Design the sloping operator panel on the front of a benchtop robot. Measure x from the middle, y back from the machine's front edge and z up from the bench.

The panel starts at the deck: front edge y 115, top z 155. M4 threads for it lie at x ±255, y 124, where the deck is sunk 1.5 mm over a patch 25 wide and 16.5 deep. A steel cheek closes each end, inner faces at x ±348.5. Below, the base's front lip stands at y 8 and rises to z 51. Its sockets and the mains switch's rocker must stay free up to z 44. The switch's frame stands 2.2 mm out from the lip and reaches z 47.5.

It carries a touch panel (body 172 × 116, bezel 186 × 136), five push buttons for 19 mm holes and a stop button for a 16 mm hole. There is a start button for each of two worktables, one at each end. Expect pushes of 50 N. Fingers reach under the lower edge. 600 a year.

One sheet can form the ledge, the slope and the upper lip, so the panel is laser-cut from 1.5 mm DC01 and folded. It is powder-coated after the cheeks are welded on.

The slope rises 98 mm over 106 mm, about 43°. Its 144 mm length takes the 136 mm bezel. All controls sit on one line 70 mm up the slope: starts at x ±314, the stop at x 268, reset, feed and pause between.

For a 50 N push I take a strip 100 mm wide where the buttons stand closest, less 45 mm for the holes in it, over the 144 mm span: 50 × 144 / 4 / 21 = 86 MPa, below the steel's yield.

The lower edge is hemmed inward, 7 mm high, so fingers meet a round edge. The hem ends at z 45, above the rocker, and is 4.6 mm deep, which leaves 3.4 mm to the base's lip and 1.2 mm to the switch's frame. Two 24 mm tabs lie flush in the deck's sunk patches.

CAD program (build123d, mm):

```python
"""Console."""

import math
from build123d import *

EX, EY, EZ = Vector(1, 0, 0), Vector(0, 1, 0), Vector(0, 0, 1)
CUT = Mode.SUBTRACT
CLEARANCE = {3: 3.4, 4: 4.5, 5: 5.5, 6: 6.6, 8: 9, 16: 16.2}  # ISO 273 medium up to M8; M16 is closer
SHEET = 1.52
HALF_WIDTH = 350
DECK_Z = 155
DECK_FRONT = 115
LIP_BOTTOM = 45
LIP_TOP = 57
SLOPE_END = 106
SLOPE_ANGLE = math.atan2(DECK_Z - LIP_TOP, SLOPE_END)
SLOPE = Plane((0, 0, LIP_TOP), x_dir=EX, z_dir=(0, -math.sin(SLOPE_ANGLE), math.cos(SLOPE_ANGLE)))
CONSOLE_HALF = HALF_WIDTH - SHEET
HEM, HEM_RADIUS = 7, 1.5 * SHEET  # behind the console's lower edge, where fingers reach under it: height and outer radius
CONSOLE_TAB, CONSOLE_SCREWS = (24, 16), [(x, DECK_FRONT + 9) for x in (-255, 255)]  # two tabs lie in the deck
PANEL_ROW = 70  # up the slope
BUTTON_X, BUTTON_D, STOP_X, STOP_D = (-314, -176, 176, 222, 314), 19, 268, 16
TOUCH_BODY = (172, 116)


def seats(points, way):
    """A place at each point, with its z along way."""
    return [Plane(Vector(p), z_dir=way).location for p in points]


def level(points, z, x=0, y=0):
    """Plan points at the height z, shifted by x and y."""
    return [Vector(x + p[0], y + p[1], z) for p in points]


def span(size, middle=0):
    return middle - size / 2, middle + size / 2


def post(points, way, d, length, mode=Mode.ADD):
    """A cylinder from each point along way."""
    with Locations(*seats(points, way)):
        Cylinder(d / 2, length, align=(Align.CENTER, Align.CENTER, Align.MIN), mode=mode)


def drilled(points, way, d, depth):
    post(points, -way, d, depth, CUT)


def opening(plane, middles, size, radius, depth):
    """Rounded windows, cut behind the plane."""
    with BuildSketch(plane) as outline:
        with Locations(*middles):
            RectangleRounded(*size, radius)
    extrude(outline.sketch, amount=-depth, mode=CUT)


def folded(plane, line, thick, radius):
    """The section of a sheet bent along the line; the metal lies on the line's left."""
    points = [Vector(*p) for p in line]
    ways = [(b - a).normalized() for a, b in zip(points, points[1:])]
    lefts = [Vector(-w.Y, w.X) for w in ways]
    inner = [p + (a + b) * (thick / (1 + a.dot(b))) for p, a, b in zip(points, lefts[:1] + lefts, lefts + lefts[-1:])]
    with BuildSketch(plane) as section:
        Polygon(*[(p.X, p.Y) for p in points + inner[::-1]], align=None)
        for k in range(1, len(points) - 1):
            radii = (radius + thick, radius) if ways[k - 1].cross(ways[k]).Z > 0 else (radius, radius + thick)
            for corner, r in zip((points[k], inner[k]), radii):
                fillet(section.vertices().sort_by_distance(corner)[0], r)
    return section.sketch


def outline(plane, corners):
    """A polygon; a corner with a third number is rounded by it."""
    area = sum(a[0] * b[1] - a[1] * b[0] for a, b in zip(corners, [*corners[1:], corners[0]]))
    with BuildSketch(plane) as shape:
        Polygon(*[c[:2] for c in corners][:: 1 if area > 0 else -1], align=None)
        for corner in corners:
            if len(corner) > 2:
                fillet(shape.vertices().sort_by_distance((*corner[:2], 0))[0], corner[2])
    return shape.sketch


fold = LIP_BOTTOM + HEM_RADIUS
with BuildPart() as console:
    extrude(folded(Plane.YZ, [(DECK_FRONT, DECK_Z), (SLOPE_END, DECK_Z), (0, LIP_TOP), (0, fold)], SHEET, SHEET), amount=CONSOLE_HALF, both=True)
    with BuildSketch(Plane((0, HEM_RADIUS, fold), x_dir=EY, z_dir=EX)):  # the hem
        Circle(HEM_RADIUS)
        Circle(HEM_RADIUS - SHEET, mode=CUT)
        Rectangle(2 * HEM_RADIUS, HEM_RADIUS, align=(Align.CENTER, Align.MIN), mode=CUT)
        with Locations((HEM_RADIUS, 0)):
            Rectangle(SHEET, HEM - HEM_RADIUS, align=(Align.MAX, Align.MIN))
    extrude(amount=CONSOLE_HALF, both=True)
    for x, _ in CONSOLE_SCREWS:  # tabs
        (left, right), end = span(CONSOLE_TAB[0], x), DECK_FRONT + CONSOLE_TAB[1]
        extrude(outline(Plane.XY.offset(DECK_Z - SHEET), [(left, DECK_FRONT), (right, DECK_FRONT), (right, end, 5), (left, end, 5)]), amount=SHEET)
    drilled(level(CONSOLE_SCREWS, DECK_Z), EZ, CLEARANCE[4], SHEET)
    opening(SLOPE, [(0, PANEL_ROW)], (TOUCH_BODY[0] + 1, TOUCH_BODY[1] + 1), 1, SHEET)
    drilled([SLOPE.from_local_coords((x, PANEL_ROW)) for x in BUTTON_X], SLOPE.z_dir, BUTTON_D + 0.2, SHEET)
    drilled([SLOPE.from_local_coords((STOP_X, PANEL_ROW))], SLOPE.z_dir, STOP_D + 0.2, SHEET)

result = console.part
```
